Ten cables plug into a control board through a window in an upright plate under a spraying drone. The plugs need a cover that keeps out water jets and comes off for service without tools.

Origin: on the plate's front face, at mid-height of the window; z points away from the plate.

- Plate: 2.5 mm thick. Window: x = -55.8 to 73.8, y = ±21.8, corners 5 mm.
- Behind the plate, a gasket starts 1.2 mm outside the window's edge.
- Plugs and bent wires need 20 mm in front of the plate.
- Cables leave along z at (x, y), with diameter: (61.5, -10.5) 9; (48, -13) 2.8; (-47, 8) 6; (61.5, 8.5) 6; (-32, 12) 4; (6, 12) 4; (24, 14) 3.2; (42, 14) 3; (10, -13) 3.5; (-28, -13) 3.2 mm.
- Their plugs are wider than the cables and already fitted.
- Five of the cables are bundles of loose silicone wires: the 9 mm one has two of 4.5 mm, the 6 mm ones have ten each and the 4 mm ones three each.
- Quantity: 20,000 a year.

Rubber can seal, grip and fasten in one piece, so the boot is moulded in EPDM, which suits water and weather.

It buttons into the window. A neck 0.2 mm oversize on each side fills the plate's edge, a flange lies on the front, and a bead catches behind. The bead stands 1 mm past the window's edge, which keeps it inside the gasket, and it slopes at 30° so that it can be pressed through. The same softness lets the bead be pulled through the mould plate that shapes the neck, once the core is out.

The walls are 2 mm thick. The boot is 26 mm high with a 4 mm roof, which leaves 22 mm for the plugs. Each cable has its own hole in the roof, 0.1 to 0.2 mm smaller than the cable. The 4 mm depth gives it something to grip. Because the plugs can't pass these holes, the fitter cuts the roof open to each one with a knife.

Left open, the cuts would let jets in, as a cable 0.2 mm oversize spreads its cut by up to 0.6 mm. The fitter therefore glues each cut shut with cyanoacrylate for EPDM before the boot is pressed in. The cable itself stays unglued, as it has to slide when the boot is drawn back. To change a cable, its cut is opened with a knife and glued again.

Nor can a round hole close the gaps between loose wires: beside the two 4.5 mm wires, 29 of the 8.8 mm hole's 61 mm² would stay open. The harnesses' designer is therefore asked to have silicone cast round and between the wires of each of the five bundles, smooth and round to the diameter in the brief, for 15 mm outward from the roof's underside. Any sleeve on a bundle should start 30 mm out from there, because the boot has to slide 24.5 mm to clear the plugs. The two 6 mm bundles have 5.8 mm holes, as 6 mm ones wouldn't squeeze them.

The part in build123d (millimetres):

```python
"""Plug boot. Buttons into the pump plate over the spray board's plugs, and grips each cable."""

from math import cos, radians, sin, tan
from build123d import *

DRAFT = 1.5
NECK_WINDOW = (-220, -88, -23, 23)
ESC_X = (-246, -80)
ESC_BOARD_X = sum(ESC_X) / 2
PLATE_T = 2.5
SPRAY_MODULE_Z = 318
BOOT_LIP, BOOT_WALL, BOOT_H, BOOT_ROOF = 1.2, 2, 26, 4
SPRAY_SOCKETS = [(61.5, -10.5, 8.8), (48, -13, 2.7), (-47, 8, 5.8), (61.5, 8.5, 5.8), (-32, 12, 3.8), (6, 12, 3.8),
                 (24, 14, 3.1), (42, 14, 2.9), (10, -13, 3.4), (-28, -13, 3.1)]
ADD, CUT = Mode.ADD, Mode.SUBTRACT
MIDDLE = [(0, 0)]


def polar(radius, angle):
    return radius * cos(radians(angle)), radius * sin(radians(angle))


def turned(points, angle, about=(0, 0)):
    """The points, turned about the origin and then shifted to `about`."""
    c, s = polar(1, angle)
    return [(about[0] + x * c - y * s, about[1] + x * s + y * c) for x, y in points]


def rect(x0, x1, y0, y1):
    return [(x0, y0), (x1, y0), (x1, y1), (x0, y1)]


def inside_of(points, inset):
    """An anticlockwise outline, moved inward by a wall."""
    corners = [Vector(p) for p in points]
    normals = [Vector(0, 0, 1).cross(b - a).normalized() for a, b in zip(corners, corners[1:] + corners[:1])]
    return [p + (m + n) * (inset / (1 + m.dot(n))) for p, m, n in zip(corners, normals[-1:] + normals[:-1], normals)]


def lean(height, angle=DRAFT):
    return height * tan(radians(angle))


def prism(points, z0, z1, draft=0, r=0, inset=0, mode=ADD, on=Plane.XY):
    """Sketches the outline at z0, with corner radius r, and extrudes it to z1, narrowing by the draft."""
    way = 1 if z1 > z0 else -1
    points = [(x, way * y) for x, y in points]
    if sum(a[0] * b[1] - a[1] * b[0] for a, b in zip(points, points[1:] + points[:1])) < 0:
        points.reverse()
    with BuildSketch(Plane(on.offset(z0).origin, on.x_dir, on.z_dir * way)) as sketch:
        Polygon(*inside_of(points, inset), align=None)
        if r:
            fillet(sketch.vertices(), r)
    return extrude(sketch.sketch, amount=abs(z1 - z0), taper=draft, mode=mode)


def spun(profile, spots=MIDDLE, mode=ADD, on=Plane.XY, arc=360):
    """Revolves the (radius, z) profile about the plane's normal, at each spot."""
    with BuildSketch(Plane.XZ) as sketch:
        Polygon(*profile, align=None)
    shape = revolve(sketch.sketch, Axis.Z, arc, mode=Mode.PRIVATE).solid()
    return add([shape.moved(on.location * Pos(*spot)) for spot in spots], mode=mode)


def posts(spots, d, z0, z1, draft=0, mode=ADD, on=Plane.XY, arc=360):
    """Round posts of diameter d at z0, narrowing toward z1."""
    spun([(0, z0), (d / 2, z0), (d / 2 - lean(abs(z1 - z0), draft), z1), (0, z1)], spots, mode, on, arc)


def holes(spots, d, z0, z1, draft=0, on=Plane.XY):
    posts(spots, d, z0, z1, draft, CUT, on)


def spray_module_spots(points):
    """From a controller housing's x and y to the pump plate's."""
    return [(x - ESC_BOARD_X, SPRAY_MODULE_Z + y) for x, y in points]


def plate_window():
    """Smaller than the gasket's, so that the boot's bead catches behind it."""
    return [(p.X, p.Y) for p in inside_of(spray_module_spots(rect(*NECK_WINDOW)), BOOT_LIP)]


def boot_outline():
    return turned(plate_window(), 0, (0, -SPRAY_MODULE_Z))


def boot_room():
    with BuildPart() as room:
        prism(boot_outline(), -PLATE_T - 2, BOOT_H - BOOT_ROOF, 1, r=3, inset=BOOT_WALL)
    return room.part


with BuildPart() as boot:
    prism(boot_outline(), 0, BOOT_H, 1, r=5)
    prism(boot_outline(), 0, 2, 1, r=8, inset=-3)
    prism(boot_outline(), 0, -PLATE_T, r=5.2, inset=-0.2)
    prism(boot_outline(), -PLATE_T, -PLATE_T - 2, 30, r=6, inset=0.2 - BOOT_LIP)
    add(boot_room(), mode=CUT)
    # The roof is knifed open to each hole, and glued shut round the cable; the cuts are not drawn
    for x, y, d in SPRAY_SOCKETS:
        holes([(x, y)], d, BOOT_H - BOOT_ROOF, BOOT_H)

result = boot.part
```
